- The shaft on which a small aerial camera yoke rolls, 30° each way.
- In order from the rear: two flanged ball bearings, bore 6 mm, their inner rings 7.8 mm across and 22.2 mm over their outer faces; a loose spacer 1.3 mm long, bore 5.1, outside 7; then the yoke's bar, 10 mm deep with a 5 mm bore; last an M4 lock nut, 5 mm high.
- The yoke must be clamped solid to the shaft, yet turn freely with slight end play.
- The rear inner ring lies inside a 12 mm hole in a sheet whose back is 2.4 mm further out. A spanner must reach the shaft from there.
- Load: a 30 N knock across the shaft, 62 mm ahead of the bar's rear face.
- Dry, dusty air. One per aircraft, 100 a year.

Two jobs conflict here: clamping the bar and leaving the bearings free. A shoulder solves it. The 5.99 mm journal is 22.4 mm long, 0.2 mm more than the bearings, and the nut pulls bar and spacer against its end. The rings keep that 0.2 mm as end play.

The 4.97 mm spigot runs on for 9.6 mm and ends 1.7 mm inside the bar, so the nut bears on the bar and not on the spigot. At the spigot's shoulder, behind the spacer, the knock gives 30 N x 63 mm / 12 mm³ = 158 MPa. Stainless 420 doesn't need plating and is stronger than the usual turning grade 303, which helps at the 3 mm thread relief.

A 7.5 mm collar, 0.4 mm high, lets the head touch only the inner ring. The head is 7 mm high, so about 5 mm stands out behind the sheet, with flats for an 8 mm spanner.

The part in FreeCAD (millimetres):

```python
"""Roll pin."""

import FreeCAD as App
import Part
from FreeCAD import Vector

PLATE_T = 2
BLOCK_L = 21
ROLL_D = 6
TILT_D = 4
BEARING_W = 3
FLANGE_T = 0.6
SPIGOT_D, END_PLAY = 5, 0.2  # of the roll pin
TILT_SPACER = (5.5, TILT_D + 0.1, 1.4)  # outside, bore, length
PIN_STEP, JOURNAL_PLAY = 0.4, 0.01  # a pin's head bears on the inner ring alone
PIN_HEADS = {2.5: (7.5, 2, 5.5), 4: (9.5, 7, 8)}  # by thread: diameter, height, across flats
PIN_RELIEFS = {2.5: (1.9, 0.9), 4: (3, 1.5)}  # by thread: diameter, width
BAR_W = 10
BIG_FACE = 3.2
BIG_FLANGE = 0.8
SPACER_RECESS = (8, 0.8)  # diameter, depth
PULLEY_HUB = BIG_FACE + BIG_FLANGE - SPACER_RECESS[1]
ROLL_JOURNAL = BLOCK_L + 2 * FLANGE_T + END_PLAY
TILT_JOURNAL = BEARING_W + TILT_SPACER[2] + PLATE_T - 0.2  # of the left and right tilt pins, which are listed below but not made here
PINS = {  # thread, its length, and the shank's steps (diameter, length) from the head on
    "roll": (4, 7.6, [(ROLL_D - JOURNAL_PLAY, ROLL_JOURNAL), (SPIGOT_D - 0.03, BAR_W - 0.4)]),
    "left": (2.5, 3.9, [(TILT_D - JOURNAL_PLAY, TILT_JOURNAL + PULLEY_HUB)]),
    "right": (2.5, 3.9, [(TILT_D - JOURNAL_PLAY, TILT_JOURNAL)]),
}


def pin_profile(m, thread, steps):
    """Radius and height round a pivot pin, from the head's top to the tip; the head bears on z = 0."""
    (head_d, head_h, _), (core_d, relief), collar = PIN_HEADS[m], PIN_RELIEFS[m], (steps[0][0] + JOURNAL_PLAY) / 2 + 0.75
    top, z = PIN_STEP + head_h, 0
    profile = [(head_d / 2 - 0.3, top), (head_d / 2, top - 0.3), (head_d / 2, PIN_STEP), (collar, PIN_STEP), (collar, 0)]
    for d, length in steps:
        profile += [(d / 2, z), (d / 2, z - length)]
        z -= length
    end, _ = profile.pop()
    return [*profile, (end, z + 0.3), (end - 0.3, z), (core_d / 2, z), (core_d / 2, z - relief), (m / 2, z - relief), (m / 2, z - thread + 0.4), (m / 2 - 0.4, z - thread)]


def pivot_pin(m, thread, steps):
    profile, (head_d, head_h, flats) = pin_profile(m, thread, steps), PIN_HEADS[m]
    outline = [(0, profile[-1][1]), *profile[::-1], (0, profile[0][1])]
    points = [Vector(0, r, z) for r, z in outline]
    face = Part.Face(Part.makePolygon(points + points[:1]))
    pin = face.revolve(Vector(0, 0, 0), Vector(0, 0, 1), 360)
    sides = [
        Part.makeBox(head_d, head_d, head_h, Vector(-head_d / 2, y, PIN_STEP))
        for y in (flats / 2, -flats / 2 - head_d)
    ]
    return pin.cut(sides)  # flats for a spanner


result = pivot_pin(*PINS["roll"])
Part.show(result)
```
